- Sets the height and spacing of 20 arc magnets while they are glued into a steel ring, then stays in the motor.
- Ring bore: 61 mm. A flat cover face, reaching in to radius 29.2, is the floor and the datum.
- Magnets: 16° of arc at 18° pitch, radii 28.5 to 30.47 mm, from 5.55 to 28.05 mm above the floor.
- Neighbours in the ring attract or repel each other until the glue sets.
- Fixed parts inside reach out to radius 28.1 mm; nothing may touch them.
- Up to 80 °C, turning at 200 rpm, no outside load.
- Yearly need: 30,000.

Loose magnets slide towards or away from each other, so each gap needs a wall that doesn't give. One moulded comb does the work of a reusable jig and never has to be pulled out of wet glue. Glass-filled PA6 keeps its shape at 80 °C.

Its base is a ring 60.8 mm across with 1.3 mm of wall. It is 5.55 mm high, so magnets standing on it are at the right height. The inner radius of 29.1 mm clears the fixed parts by 1 mm.

The space between magnets is 2° wide, just over 1 mm. Twenty teeth of 0.95 mm fill it with a few hundredths to spare on each side. They rise 8 mm, about a third of a magnet's length: enough to guide it, and short enough to fill and eject. Ring and teeth taper by about half a degree. The mould parts at the flat end.

CAD program (build123d, mm):

```python
"""Magnet spacer. A ring that the magnets stand on, with a tooth between each two."""

from math import radians, tan
from build123d import *

DRAFT = 3  # default for lean(), degrees; not used here, the ring has 0.6 and the teeth 0.5
MOUTH_Z = -15.5
SHEETS, SHEET_T, STACK_Z = 42, 0.5, -9.2  # the fixed steel pack inside; the magnets are centred on its middle
STACK_L = SHEETS * SHEET_T
STACK_MID_Z = STACK_Z + STACK_L / 2
POLES = 20
MAGNET_L = 22.5
MAGNET_Z = STACK_MID_Z - MAGNET_L / 2
SPACER_D, SPACER_WALL, SPACER_TOOTH_W, SPACER_TOOTH_L = 60.8, 1.3, 0.95, 8


def lean(height, degrees=DRAFT):
    """How far a drafted wall moves over its height."""
    return abs(height) * tan(radians(degrees))


def outline(corners, plane=Plane.XZ):
    """A closed sketch through corners (u, v) or (u, v, blend radius); on XZ it is a half section to revolve."""
    with BuildSketch(plane, mode=Mode.PRIVATE) as sketch:
        with BuildLine():
            Polyline([c[:2] for c in corners], close=True)
        make_face()
        for u, v, blend in (c for c in corners if len(c) == 3):
            fillet(sketch.vertices().sort_by_distance((u, v, 0))[0], blend)
    return sketch.sketch


outer, height = SPACER_D / 2, MAGNET_Z - MOUTH_Z
inner, draft = outer - SPACER_WALL, lean(height, 0.6)
with BuildPart() as spacer:
    revolve(outline([(inner, 0), (outer, 0), (outer - draft, height), (inner + draft, height)]))
    with BuildSketch(Plane.XY.offset(height)), PolarLocations((inner + outer) / 2, POLES):
        Rectangle(SPACER_WALL - 3 * draft, SPACER_TOOTH_W)
    extrude(amount=SPACER_TOOTH_L, taper=0.5)

result = spacer.part
```
